A robot's counterbalance cylinder hangs between two spherical bearings, so nothing stops it from rolling about its own length. This part fills the gap beside one bearing and keeps the cylinder upright.

- Gap: 5.0 mm, between a machined iron face 92 mm across and the flat side of a steel head 90 mm high.
- A fixed 50 mm pin crosses the gap.
- The head has a 56 mm opening round the pin.
- The cylinder may roll by about half a degree, and must never bind.
- It rocks slowly about the pin, up to 16° each way, all day.
- Dirt and water get in; nobody will grease it.
- 1,200 a year.

The cylinder rocks on this part for its whole life without grease, so it is acetal, which slides dry on iron and steel and doesn't rust to either. A ring this simple is turned from tube and parted off. There is no tool to pay for.

Thickness decides how far the cylinder can roll. At 4.6 mm it leaves 0.4 mm in the 5.0 mm gap. Over the ring's 44 mm radius, that is 0.4 / 44, or half a degree. A thicker ring would risk binding once the faces' tolerances add up.

The outside is 88 mm, just within the 90 mm head. This gives the longest lever against rolling without an edge that sticks out. The head bears on the ring between its 56 mm opening and the rim, a band 16 mm wide.

The bore is 50.5 mm, so the ring turns freely on the pin and can follow either face. Its edges are broken by 0.5 mm.

The part in CadQuery (millimetres):

```python
"""Guide washer."""

import cadquery as cq

EDGE = 0.5
PIN_FACE = -290
PIN_D = 50
BALANCE_Z = -340
HEAD_HALF = 45
GUIDE_T = PIN_FACE - BALANCE_Z - HEAD_HALF - 0.4  # the gap between the iron face and the steel head, less 0.4, which lets the cylinder roll half a degree

result = (
    cq.Workplane("XY")
    .circle(88 / 2)
    .circle((PIN_D + 0.5) / 2)
    .extrude(GUIDE_T)
    .faces("|Z")
    .edges()
    .chamfer(EDGE)
)
```
